- Covers the signal lamp under the nose of each motor pod of a spraying drone, so that the pilot can see the aircraft at a distance.
- Sits on a flat face of the pod that looks outward and down, 40° from straight down.
- The opening in that face is about 9 × 28 mm. The lamp board lies behind it, inside the pod.
- The light has to show from the side as well as from below.
- Must keep out dust and a cleaning hose. It is never opened for service.
- Knocks from crops and from loading into a van.
- 1,800 a year.

Since the lamp is never serviced, the lens can be bonded on for good, which also seals it without a gasket or screws.

I mould it in green polycarbonate, because it is clear and survives knocks. Its weak side is solvents, so concentrated chemicals should be rinsed off.

The lens is a shallow cap, 16 × 40 mm at the rim and 6 mm high, with 1.5 mm walls. Standing proud of the face lets light out through the sides. The rim leaves 1 to 3 mm beside the opening and 4.5 mm at its ends, so adhesive that squeezes inward stays out of the light.

The walls lean by 10°, far more than the mould needs, and the outer edge is rounded to 2.2 mm, so stalks slide off. The inside follows the outside at an even wall, which avoids sink marks.

CAD program (CadQuery, mm):

```python
"""Lens."""

import cadquery as cq

LENS_SIZE = (16, 40)
LENS_H = 6
LENS_WALL = 1.5


def pad(length, width, radius):
    """A rounded rectangle that lies flat."""
    return cq.Sketch().rect(length, width).vertices().fillet(radius)


def lens_body(wall=0):
    length, width = (size - 2 * wall for size in LENS_SIZE)
    return (
        cq.Workplane("XY")
        .placeSketch(pad(length, width, 5 - wall))
        .extrude(LENS_H - wall, taper=10)
        .faces(">Z")
        .edges()
        .fillet(2.2 - wall)
    )


lens = lens_body().cut(lens_body(LENS_WALL))

result = lens
```
